- Last wheel of a scanner's carriage drive: takes its turn from a small gear and pulls a toothed belt.
- Runs on a fixed 5 mm steel journal, 10.5 mm long, between a steel plate (height 0) and an 8 mm head.
- Driving gear: PA6, 23 teeth, module 0.5, 25 mm away, teeth from height 5.8 to 10.3. A larger wheel on the same axis, 26 mm across, fills heights 2.3 to 5.8.
- Belt: 2 mm pitch (2GT), 4 mm wide, at heights 1.5 to 5.5, wrapped half round.
- One turn of the driving gear must move the belt by 11.95 mm.
- Belt pull about 8 N in all; a carriage stalled at its stop puts 79 N mm on the pulley.
- 40,000 a year, dry indoor use.

The centre distance fixes the gear: 2 x 25 / 0.5 - 23 = 77 teeth. The belt travel then fixes the pulley: 11.95 x 77 / 23 = 40 mm a turn, or 20 teeth. Both are moulded as one piece, so no joint has to carry the torque. Acetal runs well on steel and against the PA6 gear.

The belt teeth fill heights 0.2 to 6.3 and the gear 6.3 to 10.3, clear of the neighbouring wheel. The gear's face and the steel plate keep the belt in place, so there are no flanges and the mould parts simply at the gear's face. A stall puts 79 / 19.25 = 4.1 N on the gear teeth, little for a 4 mm face. The gear is hollowed to a 1.8 mm web so that it cools evenly. The bore is 5.15 mm at its waist and opens slightly to both ends, where the core pins draw.

The model, in CadQuery:

```python
"""Drive pulley."""

import math
import cadquery as cq

SIDES = (-1, 1)


def polar(centre, radius, angle):
    return centre[0] + radius * math.cos(math.radians(angle)), centre[1] + radius * math.sin(math.radians(angle))


DRAFT = 0.6
PLAY = 0.2
RUN = 0.15
STUD_D = 5
HUB_D = 8
SLOW_ROW = (6.3, 10.3)
FINE = 0.5
BACKLASH = 0.2
PULLEY_WHEEL = 77
PULLEY_TEETH = 20
PULLEY_D = 12.2


def teeth(module, count):
    """A 20 degree involute spur gear with a tooth on +x."""
    pitch = module * count / 2
    roll = lambda r: math.tan(angle := math.acos(min(1, pitch * math.cos(math.radians(20)) / r))) - angle
    flank = [(r, math.degrees((math.pi - BACKLASH) / 2 / count + roll(pitch) - roll(r))) for r in (pitch - 1.25 * module, pitch, pitch + module)]
    flanks = [[polar((0, 0), r, 360 * k / count + s * half) for r, half in flank[::-s]] for k in range(count) for s in SIDES]
    outline = cq.Workplane("XY").moveTo(*flanks[0][0]).threePointArc(*flanks[0][1:])
    for start, middle, end in flanks[1:]:
        outline = outline.lineTo(*start).threePointArc(middle, end)
    return outline.close()


def bore(diameter, z0, waist, z1):
    """A running bore, cored from both ends to its waist."""
    r0, r1 = (diameter / 2 + abs(end - waist) * math.tan(math.radians(DRAFT)) for end in (z0, z1))
    return (
        cq.Workplane("XZ")
        .polyline([(0, z0), (r0, z0), (diameter / 2, waist), (r1, z1), (0, z1)])
        .close()
        .revolve(360, (0, 0, 0), (0, 1, 0))
    )


pulley = cq.Workplane("XY", origin=(0, 0, PLAY)).circle(PULLEY_D / 2).extrude(SLOW_ROW[0] - PLAY)
grooves = (
    cq.Workplane("XY", origin=(0, 0, PLAY))
    .polarArray(PULLEY_D / 2 - 0.2, 0, 360, PULLEY_TEETH)
    .circle(1.15 / 2)
    .extrude(SLOW_ROW[0] - PLAY)
)
wheel = teeth(FINE, PULLEY_WHEEL).extrude(SLOW_ROW[1] - SLOW_ROW[0]).translate((0, 0, SLOW_ROW[0]))
recess = (
    cq.Workplane("XY", origin=(0, 0, SLOW_ROW[0] + 1.8))
    .circle(FINE * (PULLEY_WHEEL - 8) / 2)
    .circle(HUB_D / 2)
    .extrude(SLOW_ROW[1] - SLOW_ROW[0] - 1.8)
)
pulley = pulley.cut(grooves).union(wheel).cut(recess).cut(bore(STUD_D + RUN, PLAY, *SLOW_ROW))

result = pulley
```
